- Joins the two leaves of a hinge on a security box. Nobody may be able to pull or knock it out while the lid is locked.
- The five knuckles together are 64.6 mm long over their outer faces. Their bores are 4.4 mm and their outsides 7.4 mm across; nothing may stand out beyond that diameter.
- The leaves are bare steel when the pin goes in. The whole hinge is then welded to the box, powder coated and cured.
- Load across the pin: 180 N from a pull on the locked lid's handle, shared over four joints between knuckles.
- Motion: 207°, by hand, a few times a day, in dry rooms.
- 3,000 a year.

Security decides the form: a head at each end, both permanent. I use 4 mm cold-heading wire, C10C, which is soft enough to upset cold. One head is formed beforehand. The other is peened on the bench, in the loose hinge, where there is room to support the first.

The heads are 6 mm across and 1.2 mm thick. They overlap the 4.4 mm bore by 0.8 mm all round and stay inside the knuckles' outline. The shank between them is 64.6 mm, the length of the hinge.

Strength isn't a concern: 180 N over four sections of 12.6 mm² is under 4 MPa. The 0.4 mm of play in the bore is left for the coat.

The part in FreeCAD (millimetres):

```python
"""Hinge pin. Headed wire; the second head is peened in the loose, bare hinge, so that the pin can't be drawn."""

import FreeCAD as App
import Part
from FreeCAD import Vector

PIN_D, PIN_HEAD_D, PIN_HEAD_H = 4, 6, 1.2
KNUCKLE_PITCH, KNUCKLE_PLAY = 13, 0.4
HINGE_W = 5 * KNUCKLE_PITCH - KNUCKLE_PLAY

wire = Part.makeCylinder(PIN_D / 2, HINGE_W, Vector(0, 0, -HINGE_W / 2))
top_head = Part.makeCylinder(PIN_HEAD_D / 2, PIN_HEAD_H, Vector(0, 0, HINGE_W / 2))
bottom_head = Part.makeCylinder(PIN_HEAD_D / 2, PIN_HEAD_H, Vector(0, 0, -HINGE_W / 2 - PIN_HEAD_H))
pin = wire.multiFuse([top_head, bottom_head]).removeSplitter()

result = pin
Part.show(result)
```
